In a hobby servo, this compound gear turns directly above a fixed dome. Heights are from the underside of its wheel, on its own axis; mm.

- The dome is Ø5.8 and ends at 3.7, where the gear rests. A fixed Ø1.5 pin rises from it into a cover socket whose face is at 9.45.
- The input is a PA6 pinion: 9 teeth, module 0.35, 25°, shift +0.3, 9.45 away toward +y, heights −1.5 to 2.0; backlash 0.04.
- The output is a PA6-GF30 wheel: 32 teeth, module 0.45, 25°, shift −0.3, also 9.45 away, heights 6.5 to 9.3; backlash 0.02. It is Ø15 and overhangs this gear. Its own Ø7.4 pinion hangs down to 2.0.
- Another wheel turns below, its top at −0.5.
- Stall torque is 0.046 N·m, speed 580 rpm, with grease.
- Yearly need: 200,000.

The gear must reach down round the dome and still run on the pin above it, so it becomes a bell. The wheel sits at the rim, and the 5.6 mm long bore starts at the dome's top. The bell's bore is 6.4 mm at the mouth and clears the dome by about 0.3 mm all round.

The centres give 45 teeth on the wheel and 10 on the pinion. The wheel is 1.5 mm thick, which leaves 0.5 mm under the neighbour's hanging pinion. The hub ends at 6.0, 0.5 mm below the overhanging wheel. The pinion continues to 9.3, leaving 0.15 mm of float under the socket.

Both mating gears are nylon, so this one is moulded in acetal. Teeth and bore share one mould half to stay concentric. Three gates feed under the bell's wall at 4.2 mm radius, away from the teeth, and end in sunk dimples.

The hub must be wider than the pinion's tips, which are Ø5.58, or the gear doesn't come cleanly out of the half that forms its teeth. A hub of 5.4 mm at its foot narrows to 5.36 mm under the teeth, and each tooth catches by 0.11 mm. So the hub is 5.7 mm at its foot, which leaves 5.66 mm under the teeth.

The part in build123d (millimetres):

```python
"""Second gear. A bell that runs on top of the dome"""

import math
from collections import namedtuple
from build123d import *

DRAFT = 0.5
COVER_DRAFT = 1
DISH_DRAFT = 30
LEAD_IN = 0.3
ROOT_R = 0.3  # inside corners of the mouldings
RUNNING_PLAY = 0.03  # of the gears on their pins
Stage = namedtuple("Stage", "module pinion wheel angle shift backlash")
STAGE_2 = Stage(0.35, 9, 45, 25, 0.3, 0.04)  # 25 degrees gives the plastic teeth roots that bear the stall torque
STAGE_3 = Stage(0.45, 10, 32, 25, 0.3, 0.02)
TIP_RELIEF = 0.1  # modules off the tips of the pinions
DECK_Z = 22.4
PAD_H = 0.3
DOME_Z = 27.9
PIN_D = 1.5
PIN_LEAD_IN = 0.15
WHEEL_GAP = 0.5
GEAR_1_Z, GEAR_1_FACE = DECK_Z + PAD_H, 1
GEAR_2_Z, GEAR_2_FACE, GEAR_2_HUB_H, GEAR_2_H = GEAR_1_Z + GEAR_1_FACE + WHEEL_GAP, 1.5, 6, 9.3
BELL_D, BELL_BORE, BELL_ROOF, GEAR_2_HUB_D = 8.8, 6.4, 1.2, 5.7  # the hub is wider than the pinion's tips, so that the teeth leave the mould
GATES = 3
DIMPLE_D = 1.2
DIMPLE = 0.2
GEAR_2_GATE_R = 4.2
ON_BASE = (Align.CENTER, Align.CENTER, Align.MIN)


def level(z):
    return Plane.XY.offset(z)


def lean(height, draft=DRAFT):
    """How far a drafted wall moves in over that height."""
    return height * math.tan(math.radians(draft))


def polar(radius, angle):
    return radius * math.cos(angle), radius * math.sin(angle)


def edges_at(builder, z, d=None):
    """The edges that lie at height z; with d, only the circle of about that diameter."""
    found = builder.edges().filter_by(lambda e: all(abs((e @ t).Z - z) < 0.001 for t in (0, 0.5, 1)))
    return found if d is None else found.filter_by(GeomType.CIRCLE).filter_by(lambda e: abs(2 * e.radius - d) < 0.3)


def gear_outline(module, teeth, angle, shift, backlash, first_tooth, relief=0):
    """Involute teeth with round roots; one tooth points along first_tooth."""
    alpha = math.radians(angle)
    pitch_r = module * teeth / 2
    base_r = pitch_r * math.cos(alpha)
    tip_r = pitch_r + module * (1 + shift - relief)
    root_r = pitch_r - module * (1.25 - shift)
    foot_r = root_r + 0.25 * module
    start_r = max(foot_r, base_r)
    thickness = math.pi / 2 + 2 * shift * math.tan(alpha) - backlash / module / 2

    def half_angle(r):
        roll = math.acos(min(base_r / r, 1))
        return thickness / teeth + math.tan(alpha) - alpha - math.tan(roll) + roll

    radii = [start_r + (tip_r - start_r) * (k / 3) ** 1.3 for k in range(4)]
    step = 2 * math.pi / teeth
    rising = [polar(r, -half_angle(r)) for r in radii]
    falling = [polar(r, half_angle(r)) for r in reversed(radii)]
    with BuildLine() as tooth:
        Spline(*rising)
        Line(rising[-1], falling[0])
        Spline(*falling)
        ThreePointArc(falling[-1], polar(root_r, step / 2), polar(start_r, step - half_angle(start_r)))
    ring = Wire([edge.rotate(Axis.Z, first_tooth + 360 * n / teeth) for n in range(teeth) for edge in tooth.edges()])
    return Sketch([Face(ring)])


def pinion_outline(stage, toward):
    """The pinion of a stage, with a tooth toward its wheel."""
    return gear_outline(stage.module, stage.pinion, stage.angle, stage.shift, stage.backlash, toward, TIP_RELIEF)


def wheel_outline(stage, toward):
    """The wheel of a stage, with a gap toward its pinion."""
    return gear_outline(stage.module, stage.wheel, stage.angle, -stage.shift, stage.backlash, toward + 180 / stage.wheel)


def peg(d, z0, z1, places=((0, 0),), draft=DRAFT, mode=Mode.ADD):
    """Drafted round bosses or holes of the part being built: d across at z0, narrowing toward z1."""
    with Locations(*[Location((x, y, z0), (0 if z1 > z0 else 180, 0, 0)) for x, y in places]):
        if draft:
            Cone(d / 2, d / 2 - lean(abs(z1 - z0), draft), abs(z1 - z0), align=ON_BASE, mode=mode)
        else:
            Cylinder(d / 2, abs(z1 - z0), align=ON_BASE, mode=mode)


def mouth(d, z, way, places=((0, 0),), size=LEAD_IN):
    """A 45 degree lead-in on holes of that diameter, which open at z and run along way (1 up, -1 down)."""
    peg(d + 2 * size, z, z + way * 2 * size, places, draft=45, mode=Mode.SUBTRACT)


def gate_places(radius):
    return [polar(radius, math.radians(-90 + 360 * n / GATES)) for n in range(GATES)]


def gate_dimples(radius, z, way):
    """The dimples for the pin gates of the gear being built, which open at z and run along way."""
    peg(DIMPLE_D, z, z + way * DIMPLE, gate_places(radius), draft=DISH_DRAFT, mode=Mode.SUBTRACT)


def running_bore(z0, z1):
    """The bore of the gear being built, with a lead-in for its pin at the lower end."""
    peg(PIN_D + RUNNING_PLAY, z0, z1, draft=0, mode=Mode.SUBTRACT)
    mouth(PIN_D + RUNNING_PLAY, z0, 1, size=PIN_LEAD_IN)


seat = DOME_Z - GEAR_2_Z
with BuildPart() as gear:
    extrude(wheel_outline(STAGE_2, 90), amount=GEAR_2_FACE)
    peg(BELL_D, GEAR_2_FACE, seat + BELL_ROOF, draft=COVER_DRAFT)
    fillet(gear.edges().group_by(Axis.Z)[-1], BELL_ROOF / 2)
    peg(GEAR_2_HUB_D, seat + BELL_ROOF, GEAR_2_HUB_H, draft=COVER_DRAFT)
    extrude(level(GEAR_2_HUB_H) * pinion_outline(STAGE_3, 90), amount=GEAR_2_H - GEAR_2_HUB_H)
    peg(BELL_BORE, 0, seat, draft=COVER_DRAFT, mode=Mode.SUBTRACT)
    fillet(edges_at(gear, GEAR_2_FACE, BELL_D) + edges_at(gear, seat + BELL_ROOF, GEAR_2_HUB_D) + edges_at(gear, seat, BELL_BORE), ROOT_R)
    running_bore(seat, GEAR_2_H)
    gate_dimples(GEAR_2_GATE_R, 0, 1)

result = gear.part
```
